Please design the cover that closes the underside of an unmanned aircraft's nose over a packed landing airbag. In flight it is part of the outer skin; when the bag fills, it must come away whole.

Measure forward from the rear skin's edge and up from the outer floor of the nose. The opening in the nose moulding ends at 443 mm, its upper edges lie at 117 mm, and its front corners have a 12 mm radius. Ahead of it, the moulding's floor is cut away for the camera turret over the middle 376 mm. Behind it, a frame's front face stands at 1 mm and reaches 21 mm below the floor over the middle 300 mm. The outside must continue the nose: a flat floor, 80 mm bilge radii, and walls that lean 7° and would be 538 mm apart at a height of 125 mm. The bag's underside is at 11 mm.

Four M4 threads wait behind the walls, at 23 and 427 mm, 99 mm up. They take nylon screws, which the bag shears. Air suction is about 130 N, and the launch pulls aft at 8 g. We need 20 a year.

The cover must be light enough for four nylon screws and stiff enough to leave in one piece. I take 1 mm 6061-T4 sheet, with three flat bars across the floor inside. It weighs about 1.0 kg, so the launch pulls with only 0.99 × 9.81 × 8 = 78 N.

The sheet's section is the same over the whole length. One flat laser-cut blank, rolled at the two bilges, therefore gives the shape without a press tool, which suits 20 a year. T4 is soft enough for the 80 mm radii.

The cover is 440 mm long and its walls end 115.5 mm above the floor. That leaves 1.5 mm to the moulding and to the rear skin, but only 0.5 mm to the frame behind. The middle of the front edge is free, toward the turret. The front corners have a 10.5 mm radius to keep the gap to the moulding even.

The 2 mm of play fore and aft is enough only if the cover leaves level. If its front goes first, it tips about its rear edge, which leans on the frame, and the front edges of its walls, straight up to 105 mm, swing forward. They meet the moulding once the front has dropped by 440 × 2 / 105 = 8 mm, and the cover can jam. Before the first flight, a trial on the ground with a filling bag must show that it comes away whole.

The four 4.5 mm holes lie in the flat upper strips of the walls, where the screw heads seat squarely. Jig drilling after rolling keeps them in line with the threads. Inside, 10 mm remain between floor and bag.

A plain 1 mm floor is too limp for flight. Its flat is 366 mm wide, and its front and rear edges are free. The suction is 130 / (0.44 × 0.51) = 580 Pa. Even with both bilges held rigid, such a floor bulges by 0.00058 × 366⁴ / (384 × 69,000 × 1³ / 12) = 4.7 mm, and its front edge hangs into the wind. Three 6061 flat bars, 10 mm wide, 6 mm high and 360 mm long, are therefore bonded across the floor inside after rolling, at 60, 245 and 430 mm. The middle one carries 185 mm of floor. Together with a 60 mm strip of the sheet it has a second moment of area of 550 mm⁴, and even with hinged ends it bends by only 5 × 0.00058 × 185 × 366⁴ / (384 × 69,000 × 550) = 0.7 mm. Between the bars, the sheet adds 0.0054 × 0.00058 × 185⁴ / (69,000 × 1³ / 12) = 0.6 mm. The front edge ends 6.5 mm ahead of a bar, which holds it up. The bars add 0.18 kg, and 4 mm remain between them and the bag.

CAD program (FreeCAD, mm):

```python
"""Airbag cover, in the aircraft's axes: x to starboard, y forward, z up. The brief's datum lies at y = 2135, z = 557."""

import math
import FreeCAD as App
import Part
from FreeCAD import Vector

SHELL = 1
CHINE = 682  # height of the widest line, where upper and lower shells meet
HALF_WIDTH = 269
LEAN = 7  # the walls lean in from the chine
SEAM_Y = 2135
SEAM_GAP = 1.5
FLOOR, BILGE_R = 557, 80
CHIN_Y = 2578
COVER_TOP = 674
COVER_R = 12
BAR, BAR_YS = (360, 10, 6), (60, 245, 430)  # flat bars across the floor: length, width and height; their middles, forward of the seam
FRAME_T = 12
NOSE_FRAME_Y = 2136
TURRET_FRAME_Y = 2572


def tan(degrees):
    return math.tan(math.radians(degrees))


def polar(radius, degrees):
    return radius * math.cos(math.radians(degrees)), radius * math.sin(math.radians(degrees))


def wall_x(z):
    return HALF_WIDTH - abs(z - CHINE) * tan(LEAN)


def section(wall):
    """The edges of the skin's section below the chine, from starboard to port, and its two ends; wall takes them inward."""
    y = SEAM_Y + SEAM_GAP
    middle = Vector(wall_x(FLOOR) - BILGE_R * tan((90 - LEAN) / 2), y, FLOOR + BILGE_R)
    starboard = [Vector(HALF_WIDTH - wall / polar(1, LEAN)[0], y, CHINE)]
    for angle in (-LEAN, -(90 + LEAN) / 2, -90):
        x, z = polar(BILGE_R - wall, angle)
        starboard.append(middle + Vector(x, 0, z))
    port = [Vector(-p.x, p.y, p.z) for p in starboard]
    curves = [
        Part.LineSegment(starboard[0], starboard[1]),
        Part.Arc(starboard[1], starboard[2], starboard[3]),
        Part.LineSegment(starboard[3], port[3]),
        Part.Arc(port[3], port[2], port[1]),
        Part.LineSegment(port[1], port[0]),
    ]
    return [curve.toShape() for curve in curves], (starboard[0], port[0])


def cover_outline(grow=0):
    """The airbag cover, seen from the side."""
    width, back, bottom = 600, SEAM_Y - 40, 500
    block = Part.makeBox(width, CHIN_Y + grow - back, COVER_TOP + grow - bottom, Vector(-width / 2, back, bottom))
    corners = [e for e in block.Edges if abs(e.Length - width) < 1e-6]
    return block.makeFillet(COVER_R + grow, corners)


outer, outer_ends = section(0)
inner, inner_ends = section(SHELL)
starboard_rim, port_rim = [Part.LineSegment(a, b).toShape() for a, b in zip(outer_ends, inner_ends)]
profile = Part.Face(Part.Wire(outer + [port_rim] + inner[::-1] + [starboard_rim]))
cover = profile.extrude(Vector(0, CHIN_Y - SEAM_Y, 0)).common(cover_outline(-SEAM_GAP))

# The seats of the screws on the outer face
screws = []
for side in (1, -1):
    x, z = polar(1, -LEAN)
    outward = Vector(side * x, 0, z)
    for y in (NOSE_FRAME_Y + FRAME_T + 10, TURRET_FRAME_Y - 10):
        seat = Vector(side * wall_x(656), y, 656)
        screws.append(Part.makeCylinder(4.5 / 2, 7, seat - outward * 5, outward))
cover = cover.cut(screws)

# The bars are bonded on inside and keep the floor from bulging; they are drawn from half way through the sheet, to make one solid
bars = [Part.makeBox(BAR[0], BAR[1], BAR[2] + SHELL / 2, Vector(-BAR[0] / 2, SEAM_Y + y - BAR[1] / 2, FLOOR + SHELL / 2))
        for y in BAR_YS]

result = cover.multiFuse(bars).removeSplitter()
Part.show(result)
```
